Four of these span the torso of a reception robot, one above the other, and carry its chest equipment; one design must serve all four places. The datum is the front face of two 25 mm square uprights, on the torso's centre line. The uprights stand 165 mm to either side, each with an M5 bolt coming through from behind. A 6 kg display hangs on two of the brackets by M4 screws at 100 mm either side; a camera and a printer use M4 screws at 30 mm. The plastic body's side walls, their inner faces 188.6 mm out and closing by 1° towards the rear, are screwed on with M4 from outside, 13.5 mm ahead of the datum, at the lower three places; they don't reach the top one. A tap on the screen's corner puts 45.5 N on one display screw, rearward, and 11.5 N forward on the other. Yearly need: 1,200.

One strip of 2 mm DC01, 40 mm wide, does everything. Its web lies on the uprights, and both ends are bent forward into flanges that end 21 mm ahead of them. The flanges follow the walls' 1° slope with 0.05 mm to spare, so the screws pull the plastic flat.

Nobody can hold a nut inside the closed body. The web therefore has 6.4 mm holes for pressed-in M5 nuts, and the flanges 5.4 mm holes for M4 nuts. Both pairs of 4.5 mm equipment holes are cut in every bracket, so all four are alike; the top one's flange holes stay empty.

Taken as a beam resting on the uprights' inner edges, 305 mm apart, the web sees 35.7 N x 52.5 mm = 1,870 N mm at the loaded screw. Across the hole, (40 - 4.5) x 2² / 6 = 23.7 mm³, which gives 79 MPa. That is safe for taps. Someone leaning hard on the corner could bend it.

Laser cutting makes all web holes in the flat; zinc plating follows bending.

CAD program (FreeCAD, mm):

```python
"""Cross bracket. Carries the display, the depth camera or the printer; the shells are screwed to its ends."""

import math
import FreeCAD as App
import Part
from FreeCAD import Vector


def sin(angle):
    return math.sin(math.radians(angle))


def cos(angle):
    return math.cos(math.radians(angle))


def tan(angle):
    return math.tan(math.radians(angle))


WALL = 3  # formed ABS shells
TORSO_HALF = 192
BACK_DRAFT = 1
SIDES = (1, -1)  # the robot's left and right
CLEAR = {3: 3.4, 4: 4.5, 5: 5.5, 6: 6.6}
CLINCH = {3: (4.2, 6.3, 1.5), 4: (5.4, 7.9, 2), 5: (6.4, 8.7, 2)}  # self-clinching nuts: hole, body, height
UPRIGHT_X = 165
UPRIGHT_D = 50
BRACKET_T, BRACKET_W, FLANGE_D, FLANGE_HOLE_D = 2, 40, 29, 36.5
RAIL_X, UNIT_SCREW_X = 100, 30
SIDE_FRONT = 11


def side_x(depth):
    """The rear shell's side at a depth behind the chest's face."""
    return TORSO_HALF - (depth - SIDE_FRONT) * tan(BACK_DRAFT)


def folded(end_x, end_z, thickness, width):
    """A bent strip from the centre of its flange's end in (x, z), with an inside radius of one thickness."""
    dx, dz = thickness / 2 * cos(BACK_DRAFT), thickness / 2 * sin(BACK_DRAFT)
    outer_x, outer_z = end_x + dx, end_z - dz
    inner_x, inner_z = end_x - dx, end_z + dz
    half = [
        (outer_x - outer_z * tan(BACK_DRAFT), 0),
        (outer_x, outer_z),
        (inner_x, inner_z),
        (inner_x - (inner_z - thickness) * tan(BACK_DRAFT), thickness),
    ]
    points = [Vector(x, -width / 2, z) for x, z in half]
    points += [Vector(-x, -width / 2, z) for x, z in reversed(half)]
    strip = Part.Face(Part.makePolygon(points + points[:1])).extrude(Vector(0, width, 0))
    for z, radius in ((thickness, thickness), (0, 2 * thickness)):
        bends = [e for e in strip.Edges
                 if abs(e.Length - width) < 1e-4 and abs(e.CenterOfMass.z - z) < 1e-4]
        strip = strip.makeFillet(radius, bends)
    return strip


bracket = folded(side_x(FLANGE_D) - WALL - BRACKET_T / 2 - 0.05, UPRIGHT_D - FLANGE_D, BRACKET_T, BRACKET_W)

holes = []
for side in SIDES:
    for d, x in ((CLINCH[5][0], UPRIGHT_X), (CLEAR[4], RAIL_X), (CLEAR[4], UNIT_SCREW_X)):
        holes.append(Part.makeCylinder(d / 2, 6, Vector(side * x, 0, -1)))
    out = Vector(side * cos(BACK_DRAFT), 0, -sin(BACK_DRAFT))
    at = Vector(side * side_x(FLANGE_HOLE_D), 0, UPRIGHT_D - FLANGE_HOLE_D)
    holes.append(Part.makeCylinder(CLINCH[4][0] / 2, 14, at - out * 7, out))

result = bracket.cut(Part.makeCompound(holes))
Part.show(result)
```
